- The first fret of a mandolin: the player presses steel strings on it, and they must sound from one clean line.
- It sits 19.6 mm from the string nut on a fingerboard that is 29.1 mm wide there. The outer 1 mm on each side is a plastic edge strip; the rest is rosewood.
- A saw cut 0.6 mm wide and 2 mm deep crosses the rosewood only.
- Open strings pass 1.3 mm above the board here and must not touch the fret. The outermost ones lie 11.4 mm from the centre line.
- The player's hand slides along both ends.
- Wear from steel strings, and sweat.
- 3,000 a year.

Stock nickel silver fret wire resists sweat and string wear, and only has to be cut and trimmed. The crown is a half round, 2 mm wide and 1 mm high, which leaves about 0.3 mm under the open strings.

The saw cut decides the tang. Its stem is 0.56 mm thick and slides into the 0.6 mm cut. Only the barbs, 0.68 mm across, bite into the wood, by 0.04 mm a side. The tang is 1.6 mm deep, so it never reaches the floor of the cut and the crown can seat on the board.

The crown runs out over the edge strips to 29.0 mm, but the cut doesn't. The tang is therefore nipped back to 26.8 mm. The ends are bevelled by 35 degrees for the hand, which takes 0.7 mm off each end at the top. The full-height crown still runs about 2.4 mm beyond the centres of the outermost strings.

CAD program (FreeCAD, mm):

```python
"""Fret 1."""

import math

import FreeCAD as App
import Part
from FreeCAD import Vector

GLUE = 0.1
SCALE = 350
NUT_W, TAPER = 28, 0.028
BOARD_BINDING = 1
FRET_W = 2
FRET_H = 1
FRET_BEVEL = 35
TANG_SIDE = [(0.25, -1.6), (0.34, -1.2), (0.34, -0.9), (0.28, -0.9), (0.28, 0)]


def board_half(x):
    return NUT_W / 2 + TAPER * x


def fret_x(n):
    return SCALE * (1 - 2 ** (-n / 12))


def fret_halves(x):
    """Half the length of the crown, which runs out over the binding, and of the tang, which is nipped back inside it."""
    crown = board_half(x - FRET_W / 2)
    return crown, crown - BOARD_BINDING - GLUE


def prism(points, direction):
    return Part.Face(Part.makePolygon(points + points[:1])).extrude(direction)


def make_fret(x):  # standard 2 x 1 fret wire with bevelled ends
    crown, tang = fret_halves(x)
    top = crown - 2 * FRET_H * math.tan(math.radians(FRET_BEVEL))
    bevelled = prism(
        [
            Vector(-FRET_W, -crown, 0),
            Vector(-FRET_W, crown, 0),
            Vector(-FRET_W, top, 2 * FRET_H),
            Vector(-FRET_W, -top, 2 * FRET_H),
        ],
        Vector(2 * FRET_W, 0, 0),
    )
    outline = TANG_SIDE + [(-u, v) for u, v in TANG_SIDE[::-1]]
    tang_bar = prism([Vector(u, -tang, v) for u, v in outline], Vector(0, 2 * tang, 0))
    wire = Part.makeCylinder(FRET_W / 2, 2 * crown, Vector(0, -crown, 0), Vector(0, 1, 0))
    return wire.common(bevelled).fuse(tang_bar).removeSplitter()


result = make_fret(fret_x(1))
Part.show(result)
```
